Please design the leg that carries a wheel on a portable masonry saw. Take as datum the point where the leg's centreline meets the frame's level cap, 857 mm above the floor. From there the leg leans outward by 5 degrees.

- Socket: 36 mm square inside, 125 mm deep. The leg slides in by hand and butts against the cap. An M8 screw, 113 mm down, presses it against the opposite wall.
- Wheel: 125 mm diameter, tread 32 mm wide with 10 mm edge radii, hub 40 mm wide. It runs 0.5 mm clear of the leg's outer face.
- Axle: an 11.8 mm steel shank that crosses the leg square to its centreline, in the plane of the lean, and is welded in.

The wheel carries 750 N, and the foot may be pushed sideways with 200 N. The leg stands in water and grit. We need 2,000 a year.

The socket decides the section: 35 x 35 x 2 mm S235 tube leaves 1 mm of play in 36 mm. A 200 N side push, 735 mm below the socket's mouth, and the wheel's 750 N, 96 mm outboard of it, bend the tube with 219 N m. On a section modulus of 2.58 cm³, rounded corners allowed for, that is 85 MPa.

The top is sawn at 5 degrees, so that it lies flat against the level cap. The bottom is cut square.

The axle hole follows from the floor. The leaning centreline is 857 / cos 5° = 860.3 mm long. The tread touches the floor 32 mm outboard, which adds 2.8 mm, and the wheel's radius takes off 62.5 mm. The hole is therefore 800.6 mm below the datum. It is 12 mm and goes through both walls in one drilling, so the axle sits square. The tube ends 22 mm below the hole's centre, which leaves 16 mm of metal under the hole.

The leg is powder coated after the axle is welded in.

CAD program (FreeCAD, mm):

```python
"""Wheel leg."""

from math import cos, radians, tan

import FreeCAD as App
import Part
from FreeCAD import Vector

FRAME_TOP = 860
END_T = 3
SPLAY = 5
SOCKET = (40, 40, 2)
LEG = (35, 35, 2)
LEG_PLAY = (SOCKET[0] - LEG[0]) / 2 - SOCKET[2]
LEG_L = (FRAME_TOP - END_T) / cos(radians(SPLAY)) + LEG_PLAY * tan(radians(SPLAY))
WHEEL_D = 125
WHEEL_W = 32
WHEEL_ROUND = 10
WHEEL_HUB = 40
WHEEL_BORE = 12
WHEEL_OUT = LEG[0] / 2 + 0.5 + WHEEL_HUB / 2
AXLE_DROP = LEG_L + (WHEEL_OUT - WHEEL_W / 2 + WHEEL_ROUND) * tan(radians(SPLAY)) - WHEEL_D / 2 + WHEEL_ROUND - WHEEL_ROUND / cos(radians(SPLAY))
WHEEL_LEG_L = AXLE_DROP + 22


def round_bar(width, height, length, radius):
    bar = Part.makeBox(width, height, length, Vector(-width / 2, -height / 2, 0))
    uprights = [e for e in bar.Edges if abs(e.tangentAt(e.FirstParameter).z) > 0.99]
    return bar.makeFillet(radius, uprights)


def box_tube(section, length):
    width, height, wall = section
    bore = round_bar(width - 2 * wall, height - 2 * wall, length, wall)
    return round_bar(width, height, length, 2 * wall).cut(bore)


def level(z):
    """A plane that is level when the leg is splayed."""
    return App.Placement(Vector(0, 0, z), App.Rotation(Vector(1, 0, 0), SPLAY))


above = Part.makeBox(2 * LEG[0], 2 * LEG[1], 20, Vector(-LEG[0], -LEG[1], 0))
above.Placement = level(0)
axle_hole = Part.makeCylinder(
    WHEEL_BORE / 2, 2 * LEG[1], Vector(0, -LEG[1], -AXLE_DROP), Vector(0, 1, 0)
)

leg = box_tube(LEG, WHEEL_LEG_L + 5)
leg.translate(Vector(0, 0, -WHEEL_LEG_L))
leg = leg.cut(above).cut(axle_hole)

result = leg
Part.show(result)
```
